We need 200 front plates a year for an operator panel used in cleanroom air and wiped with isopropanol. Positions are (along from the left end seen from the front, up from the centre line), in mm.

- Two supports behind: M4 screws at 28.25 and 147.25, ±20.5. They reach 2.8 past the plate's back and must not stand out in front. These joints also earth the plate.
- D-sub 25 socket from behind, upright at (14, 0): finished opening 42.5 × 11.4, jack screws 47.04 apart, posts 3.2 high, 6.35 between mated flanges.
- Key switch (167, −12): 16 barrel, flat 7 above its centre.
- Snap-in button (201, 20): 13 wide, 11 high.
- Snap-in lamp (160, 12): 6.2.
- Buzzer behind (201, −12): 19 sound outlet, M3 screws from the front at ±15 along.

A 50 N push on the button must leave no bend. Room: 250 × 80.

The screws reach 2.8 mm into the plate and mustn't stand out in front, so I make it 3 mm thick in S235 steel. That gives four M4 pitches. It also suits the socket: with 80 µm of powder on each face, 3.16 + 3.2 = 6.36 mm between flanges, so no pocket is needed.

The button overhangs the nearest screws by 53.75 mm. At 50 N the stress there is 50 × 53.75/(62 × 3²/6) = 29 MPa, far below yield at 235.

A 225 × 70 mm rectangle holds everything. It is laser-cut with all its openings; the four M4 holes are drilled and tapped. Threads and the lands round them are masked from the powder, for earthing.

The coat takes 0.16 mm from each opening, so I cut the barrel hole at 16.4 mm, the button's at 13.3 × 11.3 and the lamp's at 6.5. The flat in the barrel hole resists key torque. Seven 3 mm holes let the buzzer's sound out, all inside its 19 mm outlet.

The part in OpenSCAD (millimetres):

```openscad
// Faceplate.

$fn = 96;
eps = 0.01;

plate_l = 225;
plate_h = 70;
plate_t = 3;
port_at = [14, 0];  // 11.4 x 42.5 when coated: the rear cut-out of the tool's 25-way D-sub (IEC 60807-3)
port_w = 11.6;
port_l = 42.7;
port_r = 3;
port_pitch = 47.04;  // for jack posts 3.2 high, not the usual 4.8: with the coated plate they give the mated 6.35 from flange to flange
port_slot = 3.4;
switch_at = [167, -12];
buzzer_at = [201, -12];
button_at = [201, 20];
lamp_at = [160, 12];
barrel_d = 16;  // M16 x 1; the flat stops the key switch turning
barrel_flat = 7;
button_w = 13;  // what button and lamp put through the plate
button_h = 11;
clip_d = 6.2;
play = 0.4;  // of a cut-out over the key switch, before coating
snap_play = 0.3;  // over what snaps in, before coating
sound_d = 3;  // grille before the buzzer
sound_ring = 6.5;
sound_count = 6;
buzzer_pitch = 30;
buzzer_hole = 3.4;
thread = 4;
sheet = 1.5;
bend_r = 1.5;
bay_from = 36.5;  // where the space between the two supports begins; their coated webs take a 3.5 inch drive, 101.6 +/- 0.25 wide, between them
bay_w = 102.5;
screw_pitch = 41;
screw_hole = 4.5;
screw_line = sheet + bend_r + 2 * sheet + screw_hole / 2;  // the holes in the supports lie two thicknesses of their 1.5 sheet clear of its bend
screw_places = [
    for (u = [bay_from - screw_line, bay_from + bay_w + screw_line], s = [-1, 1])
        [u, s * screw_pitch / 2]
];
sound_places = [
    buzzer_at,
    for (i = [0 : sound_count - 1])
        let (a = 30 + i * 360 / sound_count)
            buzzer_at + sound_ring * [cos(a), sin(a)]
];
buzzer_screws = [for (s = [-1, 1]) buzzer_at + [s * buzzer_pitch / 2, 0]];

module rounded_rectangle(w, h, r) {
    offset(r = r)
        square([w - 2 * r, h - 2 * r], center = true);
}

module port_cutout() {
    rounded_rectangle(port_w, port_l, port_r);
    hull()
        for (s = [-1, 1])
            translate([0, s * port_pitch / 2])
                circle(d = port_slot);
}

module switch_cutout() {
    difference() {
        circle(d = barrel_d + play);
        translate([-barrel_d / 2, barrel_flat + play / 2])
            square([barrel_d, 1 + eps]);
    }
}

module faceplate_outline() {
    difference() {
        translate([0, -plate_h / 2])
            square([plate_l, plate_h]);
        translate(port_at)
            port_cutout();
        translate(switch_at)
            switch_cutout();
        for (at = sound_places)
            translate(at)
                circle(d = sound_d);
        for (at = buzzer_screws)
            translate(at)
                circle(d = buzzer_hole);
        translate(button_at)
            rounded_rectangle(button_w + snap_play, button_h + snap_play, 0.5);
        translate(lamp_at)
            circle(d = clip_d + snap_play);
    }
}

difference() {
    linear_extrude(plate_t)
        faceplate_outline();
    for (at = screw_places)
        translate([at[0], at[1], -eps])
            cylinder(d = thread, h = plate_t + 2 * eps);
}
```
